This is the fixed brake surface of an electric clutch. When the current stops, a steel disc rises against it with 200 N, or 260 N once worn, and must be stopped by friction, up to 8 N m.

Heights are from the plate that carries three 9.525 mm studs at radius 91, at -90°, 30° and 150°. Springs, 16 mm outside, push the part up from below at 17.5; nuts, 14.3 mm across flats, hold it down.

The disc is 149 mm across and its upper face must stop at 30.2. Rivet heads and springs on it reach out to radius 69. A rotor of the same diameter runs below it, up to 24. The 0.4 mm gap between them must be measurable from the side, with the clutch assembled. A 134 mm pulley sits above, from 37.5, and the part has to lift off over it. A belt passes at 39.

It gets wet and dusty. 50,000 a year.

A shallow drawn cup with a lip does this in one piece of 2 mm DC01: blanked, drawn, restruck and pierced, then painted with the rubbing face bare.

The lip's bore is 142 mm, so it passes the 134 mm pulley with 4 mm all round and clears the disc's rivets. Its underside, at 30.2, is flat to radius 75. The disc therefore rubs between radius 71 and 74.5, as far out as it can, where 200 N gives the most torque. The cup is 154 mm inside, 2.5 mm clear of rotor and disc.

At the bottom a flange carries three ears with 10.5 mm holes, free to slide on the studs as the nuts are set. Two embossed gussets tie each ear to the cup wall, so thin sheet stays stiff there. Their sides slope so that the tool can strike them.

Three slots, 40 x 5 mm, are pierced through the wall level with the gap for a feeler gauge. The flange also has a small coined spot.

The part in FreeCAD (millimetres):

```python
"""Brake shroud. Z = 0 lies 11 mm below the top of the studs' plate, from which the brief's heights are taken."""

from math import acos, cos, degrees, radians, sin, tan
import FreeCAD as App
import Part
from FreeCAD import Vector

TOP, ARMATURE_TOP = 70, 41.2
STUD_R = 91
STUD_ANGLES = (-90, 30, 150)
SHEET_R = 120
SHROUD_T, SHROUD_BORE, LIP_D, FLANGE_D, FLANGE_Z, EAR_R, EAR_REACH = 2, 154, 142, 167.5, 28.5, 8, 95
GUSSET_ANGLE, GUSSET_TIP, GUSSET_R, GUSSET_BLEND, GUSSET_L = 11, 85, 2.8, 0.8, 12
WINDOW_ANGLES, WINDOW_Z, WINDOW_L, WINDOW_H = (0, 120, 240), 36, 40, 5  # for the feeler gauge
SPOT_R, SPOT_ANGLE, SPOT_D, SPOT_DEPTH = 89, -98, 6, 0.2
EAR_HOLE = 10.5
FLANGE_TOP = FLANGE_Z + SHROUD_T
ORIGIN, Z_AXIS = Vector(0, 0, 0), Vector(0, 0, 1)


def around(r, angle, centre=(0, 0)):
    return centre[0] + r * cos(radians(angle)), centre[1] + r * sin(radians(angle))


def line(a, b):
    return Part.LineSegment(a, b).toShape()


def arc(a, b, c):
    return Part.Arc(a, b, c).toShape()


def under(t):
    """All that lies under the round pressing, up to t above its underside."""
    top, wall, flange = ARMATURE_TOP + t, SHROUD_BORE / 2 + t, FLANGE_Z + t
    shoulder, root = SHROUD_T + t, 2 * SHROUD_T - t
    foot = flange + root

    cup = Part.makeCylinder(wall, top - foot, Vector(0, 0, foot))
    cup = cup.makeFillet(shoulder, [e for e in cup.Edges if e.CenterOfMass.z > top - 0.1])

    root_x, root_z = around(root, 225, (wall + root, foot))
    root_start, root_end = Vector(wall, 0, foot), Vector(wall + root, 0, flange)
    outline = [
        Part.makePolygon([Vector(0, 0, -TOP), Vector(0, 0, foot), root_start]),
        arc(root_start, Vector(root_x, 0, root_z), root_end),
        Part.makePolygon([root_end, Vector(SHEET_R, 0, flange), Vector(SHEET_R, 0, -TOP), Vector(0, 0, -TOP)]),
    ]
    edges = [e for piece in outline for e in piece.Edges]
    sheet = Part.Face(Part.Wire(edges)).revolve(ORIGIN, Z_AXIS, 360)
    # the seam of the root goes under a gusset, so that the root stays whole between gussets
    sheet = sheet.rotated(ORIGIN, Z_AXIS, STUD_ANGLES[1] - GUSSET_ANGLE)
    return sheet.fuse(cup)


def eared(r, ear, reach):
    """A disc with a round ear at each stud, and straight flanks tangent to disc and ear."""
    a = degrees(acos((r - ear) / reach))
    half_pitch = 180 / len(STUD_ANGLES)
    edges = []
    for stud in STUD_ANGLES:
        centre = around(reach, stud)
        ear_start = Vector(*around(ear, stud - a, centre))
        ear_end = Vector(*around(ear, stud + a, centre))
        disc_start = Vector(*around(r, stud + a))
        disc_end = Vector(*around(r, stud + 2 * half_pitch - a))
        edges += [
            line(Vector(*around(r, stud - a)), ear_start),
            arc(ear_start, Vector(*around(ear, stud, centre)), ear_end),
            line(ear_end, disc_start),
            arc(disc_start, Vector(*around(r, stud + half_pitch)), disc_end),
        ]
    return Part.Face(Part.Wire(edges))


def is_seam(edge):
    curve = edge.Curve
    if isinstance(curve, Part.Line):
        return abs(curve.Direction.z) < 1e-6
    return not isinstance(curve, Part.Circle)


def shroud_form(t):
    """All that lies under the shroud, up to t above its underside: the cup, two gussets at each ear, and a coined spot."""
    ridge = GUSSET_R - SHROUD_T + t
    apex, spread = 2 * ridge - GUSSET_R, GUSSET_L * tan(radians(30))
    z = -GUSSET_L / 2
    p1 = Vector(apex - GUSSET_L, -spread, z)
    p2 = Vector(*around(ridge, -60, (-GUSSET_R, 0)), z)
    p3 = Vector(ridge - GUSSET_R, 0, z)
    p4 = Vector(*around(ridge, 60, (-GUSSET_R, 0)), z)
    p5 = Vector(apex - GUSSET_L, spread, z)
    profile = Part.Wire([line(p1, p2), arc(p2, p3, p4), line(p4, p5), line(p5, p1)])
    gusset = Part.Face(profile).extrude(Vector(0, 0, 1.5 * GUSSET_L))
    gusset.Placement = App.Placement(Vector(GUSSET_TIP, 0, FLANGE_TOP), App.Rotation(Vector(0, 1, 0), -45))

    gussets = [
        gusset.rotated(ORIGIN, Z_AXIS, a + side * GUSSET_ANGLE)
        for a in STUD_ANGLES
        for side in (-1, 1)
    ]
    form = under(t).fuse(gussets)
    # the seams between gussets and cup: neither the cup's circles nor the gussets' sloping lines
    form = form.makeFillet(GUSSET_BLEND + SHROUD_T - t, [e for e in form.Edges if is_seam(e)])
    spot = Part.makeCylinder(
        SPOT_D / 2, SPOT_DEPTH, Vector(*around(SPOT_R, SPOT_ANGLE), FLANGE_Z + t - SPOT_DEPTH)
    )
    return form.cut(spot)


blank = eared(FLANGE_D / 2, EAR_R, EAR_REACH).extrude(Vector(0, 0, TOP))
blank = blank.cut(Part.makeCylinder(LIP_D / 2, TOP))
ear_holes = [Part.makeCylinder(EAR_HOLE / 2, TOP, Vector(*around(STUD_R, a))) for a in STUD_ANGLES]

y, h = (WINDOW_L - WINDOW_H) / 2, WINDOW_H / 2
w1, w2 = Vector(0, -y, WINDOW_Z - h), Vector(0, y, WINDOW_Z - h)
w3, w4 = Vector(0, y, WINDOW_Z + h), Vector(0, -y, WINDOW_Z + h)
slot = Part.Wire([
    line(w1, w2),
    arc(w2, Vector(0, WINDOW_L / 2, WINDOW_Z), w3),
    line(w3, w4),
    arc(w4, Vector(0, -WINDOW_L / 2, WINDOW_Z), w1),
])
window = Part.Face(slot).extrude(Vector(FLANGE_D / 2, 0, 0))

part = shroud_form(SHROUD_T).cut(shroud_form(0)).common(blank).cut(ear_holes)
for a in WINDOW_ANGLES:
    part = part.cut(window.rotated(ORIGIN, Z_AXIS, a))

result = part
Part.show(result)
```
